The robot's chassis is a welded tub with a bay sticking out at each end. When the robot rocks onto two wheels, the damper beside a bay pushes upward with up to 1,450 N on the nearer side wall, 123 out from the tub. The bay's wall is 3.42 thick aluminium 5052 and 197 high, and its level top edge runs 155 out from the tub. That edge meets the tub's upright wall 38 below the deck, in the middle of plain sheet, which would flex there.

Lead this push up to where the tub is stiff. The tub's wall is flat up to 30 above the bay's top edge; there it starts to bend outward into the flange under the deck. The piece stands in line with the bay's wall. Four to a chassis, forty a year.

The damper's push makes 1,450 x 0.123 = 178 N m at the tub, which the bay's wall passes on as about 178 / 0.197 = 900 N along its top edge. The gusset takes that from the edge and spreads it up the tub's wall to just under the flange.

It is a flat piece of the same 3.42 mm aluminium 5052 as the wall, so it stands flush with it and welds without a step. Laser cutting is all it needs.

It rises 29 at the tub and stops 1 short of the bend, so the weld stays on flat sheet. It runs 80 out along the bay and slopes down to 5 at its end, so the stiffness fades out instead of stopping at a tall corner. A 6 mm flat at the top avoids a sharp tip that would melt away in welding.

The model, in build123d:

```python
"""Bay gusset. It leads the dampers' thrust from the bay's wall up to the deck.

x runs out along the bay from the middle of the robot, y up from the ground: the tub's wall is at x = 150, the bay's top edge at y = 497.
"""

from build123d import *

CHASSIS_T = 3.42
TUB_Y = 150
WALL_TOP, BAY_TOP = 526, 497


def outline(points, radius=0, plane=Plane.XY):
    """A polygon with rounded corners, facing along the plane's normal."""
    area = sum(a[0] * b[1] - a[1] * b[0] for a, b in zip(points, [*points[1:], points[0]]))
    with BuildSketch(plane) as sketch:
        Polygon(*(points if area > 0 else points[::-1]), align=None)
        if radius:
            fillet(sketch.vertices(), radius)
    return sketch.sketch


with BuildPart() as gusset:
    extrude(outline([(TUB_Y, BAY_TOP), (TUB_Y + 80, BAY_TOP), (TUB_Y + 80, BAY_TOP + 5), (TUB_Y + 6, WALL_TOP), (TUB_Y, WALL_TOP)]), CHASSIS_T)

result = gusset.part
```
